A toothed belt pulley on a 750 W motor needs its open end closed, so that the belt can't run off and the pulley can't creep along the shaft.

The shaft is 19 mm with an M6 thread in its end. The pulley is keyed to it and stands against a shoulder. Its outer end is 0.5 mm proud of the shaft. Over the tooth tips it measures 62.5 mm, and the belt's back runs 1.6 mm above the tips. The key takes all the torque; this piece only sees the belt's light side push and the pull of the screw. It turns at up to 4,500 rpm inside a closed housing. The belt is fitted first, so the piece must come off with one screw. Four hundred a year.

One disc can do both jobs, clamp and belt flange. Its diameter comes from the belt: it has to stand above the belt's back, which is 1.6 mm over the tips. I go 2 mm over, so the disc is 66.5 mm across and overlaps the back by 0.4.

The 6.6 mm hole clears the M6 screw. As the pulley stands 0.5 mm proud of the shaft, the disc presses on the pulley and not on the shaft's end, which is what holds it against its shoulder.

A thickness of 1.5 mm is enough for the belt, which only leans on the rim, but not for an M6 screw at its usual 10 N m, which pulls with about 8 kN. The screw's head is 10.5 mm across and the disc spans the pulley's 19 mm bore, so each newton puts about 0.34 MPa on the edge of the hole. DC01 may yield at 140 MPa, which is reached at about 400 N. At full torque the disc would dish onto the shaft's end and its rim would lift away from the belt. A thicker disc is no way out, as the heads of the reducer's screws pass 1 mm over this one. So I have this screw tightened to only 0.5 N m, about 400 N, which is ample against the belt's light side push. Medium-strength threadlocker keeps it from turning, and still lets it out with a hand key. The part is a plain disc with a hole, so it is laser cut from DC01 sheet. A cut edge would fray the belt, so it is tumbled, then zinc plated.

CAD program (build123d, mm):

```python
"""J1 washer. Clamps the pulley, and is its second flange."""

from collections import namedtuple
from math import pi
from build123d import *

STANDING = (Align.CENTER, Align.CENTER, Align.MIN)
CLEAR = {3: 3.4, 4: 4.5, 5: 5.5, 6: 6.6, 8: 9, 10: 11, 12: 13.5}
Servo = namedtuple("Servo", "watts holds frame corners pilot pcd m bolts flange shaft shoulder tip end_m stator brake encoder cap mouth lug_y plug grams")
SERVO_750 = Servo(750, holds=3.2, frame=80, corners=104, pilot=70, pcd=90, m=6, bolts=4, flange=6, shaft=19, shoulder=18, tip=32, end_m=6,
                  stator=70, brake=26, encoder=22, cap=50, mouth=29, lug_y=None, plug="Mini-Fit 2x3", grams=2900)
Stage = namedtuple("Stage", "pitch teeth width length")  # 1:1 HTD belt stages
J1_BELT = Stage(5, 40, 12, 340)
Tooth = namedtuple("Tooth", "pitch_line depth root_r flank tip_r back")  # HTD groove; the pitch line and the belt's back stand over the tips
TOOTH = {5: Tooth(0.57, 2.2, 1.6, 6, 0.5, 1.6), 3: Tooth(0.38, 1.3, 1.05, 14, 0.25, 1.2)}  # the 3M root is 0.1 rounder, for a 2 mm cutter
WASHER_T = 1.5  # the M6 screw is set with threadlocker at 0.5 N m: more would dish the disc into the pulley's bore


def tip_d(stage):
    return round(stage.teeth * stage.pitch / pi - 2 * TOOTH[stage.pitch].pitch_line, 2)


stage = J1_BELT
servo = SERVO_750

with BuildPart() as washer:
    Cylinder(tip_d(stage) / 2 + 2, WASHER_T, align=STANDING)
    Hole(CLEAR[servo.end_m] / 2)

result = washer.part
```
